- Job: the anchor for the screws that clamp a spindle's quill to its front shield, and the rear stop for the depth plate on the quill.
- Datum: spindle axis and the shield's flat front face; distances run forward.
- Quill: 27.98 mm seat up to 9.5 mm, where it drops to an M26 x 0.75 thread. The thread's full form starts at 11 mm. The shield already centres the quill.
- Depth plate: 38 mm square, turns on that thread, and must stop before it jams on the seat's shoulder.
- Screws: four M3 on a 35 mm circle, at 45 degrees, coming from behind and reaching 6 mm past the datum. A hand leaning on the spindle pulls two of them with 0.4 kN each.
- Keep clear: the shield's corner screws, with 5.5 mm heads 26.2 mm sideways and 16.5 mm up and down, are turned from the front.
- Abrasive dust and coolant mist. 300 a year.

A plain square with a hole and four threads does this job, milled from 6061-T6 bar.

I make it 38 mm square, like the depth plate. The screws lie on the diagonals, where a square has most metal. A round block of 38 mm would end exactly at the outer edge of the tapped holes: 17.5 + 1.5 = 19 mm. The square also stays 4 mm clear of the shield's screw heads, so a key reaches them.

It is 12 mm thick. The plate therefore meets a flat face 1 mm before the full thread ends, and can't wedge itself on the quill's shoulder.

The bore is 28.06 mm, 0.08 mm over the quill's seat. The shield does the centring, and a second close fit would fight it.

The threads are 8 mm deep from the rear, 2 mm more than the screws use, and leave the stop face unbroken. At 0.4 kN they see about 400 / (π x 3 x 6) = 7 MPa.

The part in FreeCAD (millimetres):

```python
"""Block. Here z runs rearward, from the stop face at z = 0 to the shield's front face, the brief's datum, at z = 12."""

from math import cos, radians, sin

import FreeCAD as App
import Part
from FreeCAD import Vector

M3 = 3
SQUARE = 38
BLOCK_L = 12
SEAT_D = 28
FLANGE_PCD = 35
FLANGE_TAP = 8
SLIP = 0.03
FLANGE_HOLES = [(FLANGE_PCD / 2 * cos(radians(a)), FLANGE_PCD / 2 * sin(radians(a))) for a in range(45, 360, 90)]

block = Part.makeBox(SQUARE, SQUARE, BLOCK_L, Vector(-SQUARE / 2, -SQUARE / 2, 0))
seat = Part.makeCylinder(SEAT_D / 2 + SLIP, BLOCK_L + 2, Vector(0, 0, -1))
taps = [Part.makeCylinder(M3 / 2, FLANGE_TAP + 1, Vector(x, y, BLOCK_L - FLANGE_TAP)) for x, y in FLANGE_HOLES]
block = block.cut([seat] + taps)

result = block
Part.show(result)
```
